Near the bottom of each stroke, a crimping tool's ram must push down a small spring-loaded shear that cuts the terminal strip. This part does the pushing. Datum: axis of the M5 screw that clamps the ram's blade stack, x = z = 0; y = 0 is the cutting plane, with the front negative.

- It seats on a flange at y −3; the M5 screw passes through it.
- A 4 mm pin stands out of the ram to y −6, at z −10.
- The shear's horn covers x −4.5 to −2 and y −7.5 to −1. With the ram at the bottom its top would stand at z −24.3; it must be 1 mm lower.
- The crimped wire, 2 mm wide at x = 0, stays clear.
- A knob, 13 mm across, overhangs at z 23.5; the part must draw off forwards beneath it.
- Guide bars stand at x ±10.5.
- Load 200 N a stroke; 1,000 parts a year.

The horn stands to one side of the wire, so the part is a plate with one leg. The leg runs from x −6.5 to −1.7, which leaves 0.7 mm to the crimp, and ends at z −25.3 to give the 1 mm push. It meets the horn over about 2.3 × 4.5 mm: 200 N gives 19 MPa, so wear matters and not strength.

A flat shape suits laser cutting from O1 plate. It is then drilled, hardened to 54 HRC and ground on the tip, which sets the cutting depth.

The plate is 6 mm thick and 19 mm wide, 1 mm clear of each guide bar. The screw alone would let it turn, so a blind 4.1 mm hole in the back fits over the pin. A notch in the top edge, down to z 16.5, passes 0.5 mm under the knob, and the plate pulls straight off.

CAD program (build123d, mm):

```python
"""Punch."""

from math import hypot
from typing import NamedTuple
from build123d import *

BACK = (0, 1, 0)
FORE = (0, -1, 0)
CUT = Mode.SUBTRACT
PITCH = {3: 0.5, 4: 0.7, 5: 0.8, 6: 1, 8: 1.25}  # ISO metric coarse
FINE = 0.03
EDGE, DRILL_POINT = 0.5, 0.3


class Holes(NamedTuple):
    at: list  # middles of the mouths
    along: tuple
    d: float
    depth: float
    kind: str = "through"  # any of: through, tap, ream, grind, flat, blind
    counterbore: tuple = None  # diameter, depth
    countersink: float = None


BLADE_W = 19
POCKET_TOP = 19
INSULATION_Y = (0, 2.5)
SLEEVE_BORE = 5.1
SET_BACK = 0.3  # the flange behind the punch keeps the crimpers this far behind the shear
KEY_PIN_D, KEY_PIN_Y, KEY_PIN_Z = 4, (-6, 14), -10  # keeps the punch square
CAM_D = 12
JOURNAL_D = 8
SHAFT_Y = (-0.1, 35.6)
HIGHEST_FLAT = 5.8  # from the dial's axis
BALL_D = 3
DIMPLE_DEPTH = 0.15


class Station(NamedTuple):
    """One of the two crimps, with its dial."""
    y: tuple  # faces of the anvil
    blade: tuple  # faces of the crimper
    width: float  # of the crimp
    height: float
    z: float  # of the dial
    clicks: int
    step: float
    flats: tuple  # from and to, along the shaft
    cam_end: float
    dimple: float  # drill whose points adjoin round the journal
    dial_d: float
    dial_l: float
    knurl_l: float

    def flat(self, click):
        return HIGHEST_FLAT - (self.clicks // 2 - 1 - click) % self.clicks * self.step

    @property
    def rise(self):
        """Of the crimper, to the loosest flat."""
        return self.clicks // 2 * self.step

    @property
    def drop(self):
        """Of the crimper, until it hangs on the sleeve, clear of the cam's corners."""
        return CAM_D / 2 - self.flat(0) + 0.3

    @property
    def ball_x(self):
        return JOURNAL_D / 2 - DIMPLE_DEPTH - DRILL_POINT * self.dimple + BALL_D * hypot(0.5, DRILL_POINT)


INSULATION = Station(INSULATION_Y, (SET_BACK + FINE, INSULATION_Y[1]), 2, 2, z=23.5, clicks=8, step=0.15,
                     flats=(SHAFT_Y[0], 2.7), cam_end=2.7, dimple=3.4, dial_d=13, dial_l=19, knurl_l=9)
PUNCH_Y, PUNCH_TIP = (-9, -3), -25.3
PUNCH_NOTCH = INSULATION.z - INSULATION.dial_d / 2 - 0.5  # passes under the lower dial's knurl
PUNCH = [(-BLADE_W / 2, POCKET_TOP, 1.5), (-BLADE_W / 2, -15), (-6.5, PUNCH_TIP, 0.5), (-1.7, PUNCH_TIP, 0.5), (-1.7, -14, 0.5),
         (BLADE_W / 2, -14, 1.5), (BLADE_W / 2, POCKET_TOP, 1.5), (5.5, POCKET_TOP), (3.5, PUNCH_NOTCH, 1),
         (-3.5, PUNCH_NOTCH, 1), (-5.5, POCKET_TOP)]
PUNCH_HOLES = {"blade screw": Holes([(0, PUNCH_Y[1], 0)], FORE, SLEEVE_BORE, PUNCH_Y[1] - PUNCH_Y[0]),
               "key pin": Holes([(0, PUNCH_Y[1], KEY_PIN_Z)], FORE, KEY_PIN_D + 0.1, PUNCH_Y[1] - KEY_PIN_Y[0] + 0.3, "blind")}


def front(y):
    """Sketch plane (x, z) whose normal points to the front."""
    return Plane.XZ.offset(-y)


def outline(points):
    """A polygon; the third number of a corner is its radius."""
    with BuildSketch() as sketch:
        Polygon(*[p[:2] for p in points], align=None)
        for x, y, radius in (p for p in points if len(p) == 3):
            fillet(sketch.vertices().sort_by_distance((x, y))[0], radius)
    return sketch.sketch


def plate(points, y0, y1, mode=Mode.ADD):
    extrude(front(y0) * outline(points), y1 - y0, dir=BACK, mode=mode)


def rod(d, z0, z1, mode=Mode.ADD):
    with Locations((0, 0, (z0 + z1) / 2)):
        Cylinder(d / 2, z1 - z0, mode=mode)


def turned(profile, mode=Mode.ADD):
    """Revolves (diameter, z) points about the z axis."""
    points = [(0, profile[0][1]), *[(d / 2, z) for d, z in profile if d], (0, profile[-1][1])]
    with BuildPart() as body:
        revolve(Plane.XZ * outline(points), Axis.Z)
    add(body.part, mode=mode)


def facing(point, way):
    return Plane(point, z_dir=way).location


def drill(table):
    for h in table.values():
        with Locations(*[facing(p, h.along) for p in h.at]):
            rod(h.d, -EDGE, h.depth, CUT)
            if h.kind == "tap":
                rod(h.d - PITCH[h.d], 0, h.depth + 2 * PITCH[h.d], CUT)
            if h.kind == "blind":
                turned([(h.d, h.depth), (0, h.depth + DRILL_POINT * h.d)], CUT)
            if h.counterbore:
                rod(h.counterbore[0], 0, h.counterbore[1], CUT)
            if h.countersink:
                turned([(h.countersink, 0), (0, h.countersink / 2)], CUT)


with BuildPart() as punch:
    plate(PUNCH, *PUNCH_Y)
    drill(PUNCH_HOLES)

result = punch.part
```
